Cover for the battery box at the bow of a test boat, used in sun, rain and splash. It also carries the controls. Positions are (x, y) from the box's middle.

- Box: 108 × 148 mm outside, corner radius 6. M3 threads at x = ±48.5, y = 0 and ±68.5, level with the rim.
- A 3 mm sponge gasket on the rim must be squeezed to 2 mm, and no further.
- Rocker switch at (10, −9): cut-out 19.2 × 13, snaps into a thin panel.
- Speed control at (−20, −9): M7 bush, with a locating tab 7.8 mm to its +x side that must not let water in.
- Stop button at (−37.5, −53): 16 mm thread.
- Vent at (0, −54): M12 thread.
- Five leads, a bundle of 5.6 mm, are to be tied underneath at (−38, −20).
- Each control is pushed with up to 30 N.

Five a year.

Five lids a year with this many details suit printing, and ASA stands up to sun. The lid is printed with its outer face on the bed, so that face is flat for the seals of switch, button and vent, and everything else grows upward from it.

The top is 2.5 mm thick. A push of 30 N midway across the 104 mm between the walls gives 780 N mm. Carried by 50 mm of lid beside the cut-out, that is 780 / 52 = 15 MPa, which ASA bears.

Six bosses, 6 mm across and 2 mm high, stop on the box's screw posts and set the gasket's squeeze. A skirt 8 mm deep, with 0.5 mm of play, hangs outside the rim and sheds water past the joint.

The openings are up to 0.4 mm over size for printing. The control's tab sits in a blind pocket with 0.8 mm of plastic left above it. Underneath, a small saddle with a 3.5 mm passage takes a cable tie for the leads.

CAD program (OpenSCAD, mm):

```openscad
// Box lid.

$fn = 96;
eps = 0.01;

SIDES = [1, -1];  // starboard, port
CLEAR_3 = 3.4;
BOX_W = 108;
BOX_L = 148;
BOX_R = 6;
GASKET_GAP = 2;
STOP_D = 6;
POST_INSET = 5.5;
LID_T = 2.5;
LID_SKIRT = 8;
LID_SKIRT_T = 1.6;
LID_PLAY = 0.5;
LID_CHAMFER = 0.5;
BREATHER_AT = [0, -54];
BREATHER_D = 12;
SWITCH_AT = [10, -9];
SWITCH_CUT = [19.4, 13];
KNOB_AT = [-20, -9];
KNOB_HOLE = 7.3;
KNOB_TAB = 7.8;
BUTTON_AT = [-37.5, -53];
BUTTON_D = 16;
SADDLE_AT = [-38, -20];  // the lid's five leads are tied to it
SADDLE_L = 9;
SADDLE_H = 4;
SADDLE_BRIDGE = 2;
BUNDLE_D = 5.6;
STRAP_W = 2.5;

POST_GRID = [BOX_W - 2 * POST_INSET, BOX_L - 2 * POST_INSET];
POSTS = [for (row = [1, 0, -1], side = SIDES) [side * POST_GRID[0] / 2, row * POST_GRID[1] / 2]];

grow = LID_PLAY + LID_SKIRT_T;

// Block with rounded upright edges and a chamfer around its top
module rounded_block(w, l, r, h, c = 0) {
    hull()
        for (x = SIDES, y = SIDES)
            translate([x * (w / 2 - r), y * (l / 2 - r), 0]) {
                cylinder(r = r, h = h - c);
                if (c > 0)
                    translate([0, 0, h - c])
                        cylinder(r1 = r, r2 = r - c, h = c);
            }
}

module shell() {
    difference() {
        translate([0, 0, -LID_SKIRT])
            rounded_block(BOX_W + 2 * grow, BOX_L + 2 * grow, BOX_R + grow,
                          LID_SKIRT + LID_T, LID_CHAMFER);
        translate([0, 0, -LID_SKIRT - eps])
            rounded_block(BOX_W + 2 * LID_PLAY, BOX_L + 2 * LID_PLAY, BOX_R + LID_PLAY,
                          LID_SKIRT + eps);
    }
}

module panel_cutouts() {
    translate(SWITCH_AT)
        square(SWITCH_CUT, center = true);  // rocker switch 21 x 15
    translate(KNOB_AT)
        circle(d = KNOB_HOLE);  // M7 bush of the potentiometer
    translate(BREATHER_AT)
        circle(r = BREATHER_D / 2 + 0.2);
    translate(BUTTON_AT)
        circle(r = BUTTON_D / 2 + 0.2);
}

module saddle() {
    difference() {
        translate([-BUNDLE_D / 2, -SADDLE_L / 2, -SADDLE_H])
            cube([BUNDLE_D, SADDLE_L, SADDLE_H + eps]);
        translate([-BUNDLE_D / 2 - eps, -(STRAP_W + 1) / 2, -(SADDLE_H - SADDLE_BRIDGE)])
            cube([BUNDLE_D + 2 * eps, STRAP_W + 1, SADDLE_H - SADDLE_BRIDGE + 2 * eps]);
    }
}

difference() {
    union() {
        shell();
        for (p = POSTS)
            translate([p[0], p[1], -GASKET_GAP])
                cylinder(d = STOP_D, h = GASKET_GAP + eps);
        translate(SADDLE_AT)
            saddle();
    }
    for (p = POSTS)
        translate([p[0], p[1], -GASKET_GAP - eps])
            cylinder(r = CLEAR_3 / 2 + 0.1, h = GASKET_GAP + LID_T + 2 * eps);
    translate([0, 0, -eps])
        linear_extrude(LID_T + 2 * eps)
            panel_cutouts();
    translate([KNOB_AT[0] + KNOB_TAB, KNOB_AT[1], -eps])
        cylinder(d = 3, h = LID_T - 0.8 + eps);  // its tab stops it turning
}
```
